We need the arm that hooks a front-mounted rake onto a tractor's lift; two per rake, 600 a year. Take the lift's 25.4 mm cross bar as datum. The bar enters from behind as the driver rolls forward, so it needs some lead-in. A 16 mm latch pin stands out of the arm's outer face, 48 mm ahead of the bar and level with it. At the front, the end of a 60 mm square cross tube meets the inner face, from 308 to 368 mm ahead of the bar and centred on its height. Outer faces of the two arms are 400 mm apart. In work the bar pushes forward with up to 3.4 kN. Raised over rough ground, it holds the arm's tail down with 3.3 kN, while the lift carries the frame 230 mm further forward. Expect mud, rain and rough coupling.

The arm is a flat fork, so I laser-cut it from 12 mm S235 and paint it with its frame. It is 400 mm long and 60 mm deep, the same depth as the cross tube it meets. Held down at the bar and carried 230 mm ahead, it bends with 3.3 kN × 230 mm = 760 N·m; over a modulus of 7,200 mm³ that is 105 MPa.

The seat is a 26 mm round, which gives the bar 0.6 mm of play. It opens through a short parallel throat into a 44 mm mouth, so the driver needn't line up exactly. Above and below the seat 17 mm of steel remains for the bar to bear on.

The latch pin gets a 16.5 mm through hole. That is wider than the plate is thick, so the laser cuts it cleanly, and the pin can be welded from the inner side, away from the latch. Outer corners are rounded to 3 mm.

The part in CadQuery (millimetres):

```python
"""Hitch arm, lying flat: x runs back from its front end and y is up; the lift's bar sits at x = 368, y = 0."""

import cadquery as cq

THICK = 12
CROSS = 60
HITCH_L = 400
FORK_BAR, FORK_DEEP, FORK_MOUTH = 26, 32, 44  # takes the lift's 1 in bar
LATCH_HOLE = 16.5
LATCH_X = 320

seat = HITCH_L - FORK_DEEP

fork = (
    cq.Workplane("XY")
    .moveTo(HITCH_L, -FORK_MOUTH / 2)
    .lineTo(seat + FORK_BAR / 2, -FORK_BAR / 2)
    .lineTo(seat, -FORK_BAR / 2)
    .threePointArc((seat - FORK_BAR / 2, 0), (seat, FORK_BAR / 2))
    .lineTo(seat + FORK_BAR / 2, FORK_BAR / 2)
    .lineTo(HITCH_L, FORK_MOUTH / 2)
    .close()
    .extrude(THICK)
)

result = (
    cq.Workplane("XY")
    .box(HITCH_L, CROSS, THICK, centered=(False, True, False))
    .edges("|Z")
    .fillet(3)
    .cut(fork)
    .faces(">Z")
    .workplane(origin=(LATCH_X, 0, 0))
    .hole(LATCH_HOLE)
)
```
